- Closes one side of a patrol robot's base, and comes off to reach a battery plug.
- Datum: the plane of the opening, its middle, and its lower edge.
- The opening is symmetrical: 521 mm long at the bottom, 569 mm at height 34, 550 mm at the top, height 142. A 2 mm sheet shell forms its edge at the top and both ends, with upper corners of 7 mm radius; along the bottom the base's floor ends 2 mm inside the plane.
- Four threaded M4 posts end 12 mm outside the plane, at ±257 mm and heights 64 and 122. The frame has four free holes for more such posts, at ±103 mm and the same heights.
- Room: 20 mm outward, and 5 mm beyond the opening's outline.
- It meets splashes, dust and knocks from feet and crates.
- 60 a year; left and right should be the same piece.

At 60 a year a one-sided forming tool pays and an injection mould doesn't. The panel is a shallow tray of ABS, vacuum formed, trimmed, drilled in a jig and painted. I count on a 2.5 mm wall.

The tray is 14.5 mm deep, so the inside of its face lies 12 mm out and rests on all four posts. Screws through 4.5 mm holes then clamp plastic against metal and don't bend the face.

On these four posts alone, the panel would be too weak for knocks. Its face would span 514 mm between them, and the rim passes outside the shell, so nothing backs it for the first 10 mm or so. As a channel of 3600 mm⁴ in ABS of 2200 MPa, it would give those 10 mm under only 28 N in the middle, with 12 MPa at the rim. Any harder knock would drive it onto the cut edges of the shell and the floor. So I ask the frame's designer for four more posts of the same length on each side, in the free holes at ±103 mm. The face only rests on them, so the panel itself needs no holes there. With them the span is 206 mm, and 100 N in the middle bends the channel 2 mm, with 17 MPa, so it stays clear of those edges.

The rim's inside follows the opening, and its wall stands 2.5 mm proud along every side, which hides the sheet's cut edge, except at the two upper corners: there the panel's 17 mm radius leaves 0.2 mm of it in sight, and 14 mm would cover it. Along the bottom, a 2 mm gap to the floor drains the tray, but lets in some dust and spray. The sides have 3° of draft to leave the tool. The outer edge is rounded by 7 mm, and the corners by 17 and 30 mm, so the sheet isn't drawn thin there.

The outline is symmetrical, so one tool serves both sides.

CAD program (build123d, mm):

```python
"""Side panel, lying on its opening: x runs along the opening, y is the height and z points outward."""

from math import cos, radians, sin, tan
from build123d import *

CLEAR = {3: 3.4, 4: 4.5, 5: 5.5, 6: 6.6, 8: 9}
STEER_Y = 180
DECK_Z = 400
SKIRT_Z = 258
BASE_SIDE = (275, DECK_Z - SKIRT_Z, 5, 34, 35)  # half length on top, height, lean, height of the knee, rake
PANEL_DEPTH, FORMED_WALL, FORMED_PROUD, FORMED_DRAFT, FORMED_CORNERS = 14.5, 2.5, 2.5, 3, (17, 30)
BULKHEAD_GAP = 59
TAB_HOLE, PANEL_SCREW_Z = 18, (322, 380)
UP = (0, 0, 1)
LEFT = (1, 0, 0)
BACK = (0, 1, 0)
HANGING = (Align.CENTER, Align.CENTER, Align.MAX)


def both(size, about=0):
    return (about - size, about + size)


def frame(origin, x_dir, z_dir):
    return Plane(origin, x_dir=x_dir, z_dir=z_dir).location


def spots(way, xs, ys, zs):
    """A grid of places whose z axes point along way."""
    xs, ys, zs = (v if isinstance(v, (tuple, list)) else [v] for v in (xs, ys, zs))
    return [frame((x, y, z), BACK if way[0] else LEFT, way) for z in zs for y in ys for x in xs]


def outline(plane, points):
    """A polygon; a third number is the radius of that corner."""
    with BuildSketch(plane) as sketch:
        Polygon(*[p[:2] for p in points], align=None)
        for x, y, radius in (p for p in points if len(p) > 2):
            fillet(sketch.vertices().sort_by_distance((x, y, 0))[0], radius)
    return sketch.sketch


def mirrored(half):
    """An outline from its +x half."""
    return [*half, *[(-p[0], *p[1:]) for p in reversed(half)]]


def drill(places, d, depth):
    with Locations(*places):
        Cylinder(d / 2, depth, align=HANGING, mode=Mode.SUBTRACT)


def flank(side, grow=0):
    """Top corner, knee and lower end (y, z) of a shell's side view, grown outward."""
    half, height, lean, knee, rake = side
    knee_y = half + (height - knee) * tan(radians(lean))
    corners, normals = [(half, height), (knee_y, knee), (knee_y - knee * tan(radians(rake)), 0)], [90, lean, -rake, -90]
    steps = [(grow / cos(radians(a - b) / 2), radians(a + b) / 2) for a, b in zip(normals, normals[1:])]
    return [(y + step * cos(way), z + step * sin(way)) for (y, z), (step, way) in zip(corners, steps)]


def formed_body(side, depth, edge, inset=0):
    """A vacuum-formed cover's outside or, less inset, its room."""
    top, knee, end = flank(side, FORMED_PROUD - inset)
    small, large = (r - inset for r in FORMED_CORNERS)
    with BuildPart() as body:
        extrude(outline(Plane.XY, mirrored([(*end, small), (*knee, large), (*top, small)])), depth - inset, taper=FORMED_DRAFT)
        fillet(body.faces().sort_by(Axis.Z)[-1].edges(), edge - inset)
    return body.part


PANEL_FORM = (BASE_SIDE, PANEL_DEPTH, 7)
PANEL_HOLES = spots(UP, both(STEER_Y + BULKHEAD_GAP + TAB_HOLE), [z - SKIRT_Z for z in PANEL_SCREW_Z], PANEL_DEPTH)

with BuildPart() as panel:
    add(formed_body(*PANEL_FORM))
    add(formed_body(*PANEL_FORM, FORMED_WALL), mode=Mode.SUBTRACT)
    drill(PANEL_HOLES, CLEAR[4], FORMED_WALL)

result = panel.part
```
